The robot cleans its iron by holding the 400 °C tip in front of an air jet. This box catches what flies off.

Datum: the point on the slotted bed right under the tip; x right, y back, z up. The tip stops at z = 43. The iron, 6 mm thick over its first 20 mm and 9 mm above, leans 15 to 30 degrees to the right, and a link of its wire arm crosses to the right in front of it, as low as z = 66 at x = 12. The nozzle is an M8 bulkhead type reaching 50 mm inward from its shoulder; it blows to the right at y = 0, z = 46 and should end 12 mm short of the tip. T-slots for M4 run along y at x = -36 and -6. A solder tray, 71 x 97 mm and 28 high (39 at its front), goes in and out at the front with at most 4 mm of lift. It stands on the heads, 2.2 mm high, of the M4 button screws that hold the box down. A sheet roof, sloping up 11 in 100 to the back, gets welded on over the left and rear. The left table's edge passes at x = 46. 300 a year.

Hot solder, flux and air rule out paint and plastic, so the box is 1 mm stainless 304: laser-cut, folded, welded at the corners and tumbled.

The nozzle's reach puts the left wall at x = -62, with an 8.3 mm hole for its thread. The tray sets the rest: 74 x 100 mm outside, with a front lip only 6 mm high, so the tray, which stands at z = 3.2 on the screws' heads, clears it with 2.8 mm of lift and can't creep out.

The right wall is the delicate one. It is 53 mm high beside the tip, because the underside of an iron at 30 degrees crosses it at about z = 56 and the arm's link at z = 66. Behind the tip nothing crosses, so there it rises to 80 mm and stops part of the spatter that the jet drives to the right. The left wall climbs from 63 to 74 mm and carries the sloping roof.

Four 4.5 mm holes in the floor sit over the two T-slots.

CAD program (FreeCAD, mm):

```python
"""Dross box. Open at the front but for a lip, which keeps the tray in. Its right wall is low for the iron, and rises behind it against the spatter.
The origin is the middle of the floor's underside, so the tip is at x = 25, y = -20 here. SLOT_BED_AT and DROSS_AT are places on the whole machine."""

import math

import FreeCAD as App
import Part
from FreeCAD import Vector

UP = Vector(0, 0, 1)
BACK = Vector(0, 1, 0)
RIGHT = Vector(1, 0, 0)


def grid(us, vs):
    return [(u, v) for u in us for v in vs]


def both(v):
    return (-v, v)


def around(centres, spots):
    return [(a + u, b + v) for a, b in centres for u, v in spots]


CLEAR = {3: 3.4, 4: 4.5, 5: 5.5, 6: 6.6, 8: 9}
SEAM, RELIEF = 0.2, 0.5
FLAG_T = 1
SLOT_BED_AT = (-220, 260)
SLOT_PITCH = 30
DROSS_AT, DROSS_W, DROSS_L, DROSS_LOW, DROSS_HIGH = (-239, 330), 74, 100, 63, 74
DROSS_SCREWS = grid([SLOT_BED_AT[0] - DROSS_AT[0] - x for x in (0, SLOT_PITCH)], (-34, -2))
DROSS_LIP = 4
DROSS_SIDE = 53
SPLASH_FROM, SPLASH_H = 8, 80
NOZZLE_AT = (-20, 46)


def block(xs, ys, zs):
    return Part.makeBox(xs[1] - xs[0], ys[1] - ys[0], zs[1] - zs[0], Vector(xs[0], ys[0], zs[0]))


def holes(points, way, d, depth):
    return [Part.makeCylinder(d / 2, depth, point, way) for point in points]


def polygon(points):
    return Part.Face(Part.makePolygon(points + [points[0]]))


def flange(p, q, ahead, inward, leg, t):
    """Bends sheet square inward from the edge p to q of its outer face, and runs on for leg:
    an outline of (along the edge, along the leg). Gives the bend and the leg."""
    along = (q - p).normalize()
    hinge = p + inward * (2 * t)
    corner = polygon([p, q, q + inward * t, p + inward * t]).revolve(hinge, ahead.cross(inward), 90)
    start = hinge + ahead * (2 * t)
    wall = polygon([start + along * u + inward * v for u, v in leg]).extrude(ahead * -t)
    return [corner, wall]


def mirrored(half):
    return half + [(-x, y) for x, y in reversed(half)]


def winged(half, wing, leg):
    """A flange's outline that grows wider past its bend, up to the corner's seam."""
    return [(u + half, v) for u, v in mirrored([(half, 0), (half, RELIEF), (half + wing, RELIEF), (half + wing, leg)])]


bend, rise = 2 * FLAG_T, (DROSS_HIGH - DROSS_LOW) / DROSS_L
x, y, half = DROSS_W / 2 - bend, DROSS_L / 2 - bend, DROSS_L / 2
end, side = x - RELIEF, y - RELIEF
rims = ([(half, DROSS_HIGH), (-half, DROSS_LOW)],
        [(half, SPLASH_H), (SPLASH_FROM + 4, SPLASH_H), (SPLASH_FROM, SPLASH_H - 4), (SPLASH_FROM, DROSS_SIDE), (-half, DROSS_SIDE)])

sheets = [block(both(x), both(side), (0, FLAG_T)),
          block(both(end), both(y), (0, FLAG_T))]
foot = winged(side, RELIEF + bend, 0)
for s, rim, height in zip(both(1), rims, (DROSS_LIP, DROSS_HIGH - bend - FLAG_T * rise)):
    sheets += flange(Vector(s * x, -side, 0), Vector(s * x, side, 0), RIGHT * s, UP,
                     foot[:3] + around([(side, -bend)], rim) + foot[-3:], FLAG_T)
    sheets += flange(Vector(-end, s * y, 0), Vector(end, s * y, 0), BACK * s, UP,
                     winged(end, RELIEF + FLAG_T - SEAM, height), FLAG_T)
box = sheets[0].multiFuse(sheets[1:]).removeSplitter()

cuts = holes([Vector(u, v, 0) for u, v in DROSS_SCREWS], UP, CLEAR[4], FLAG_T)
cuts += holes([Vector(-DROSS_W / 2, *NOZZLE_AT)], RIGHT, 8.3, FLAG_T)

result = box.cut(cuts).removeSplitter()
Part.show(result)
```
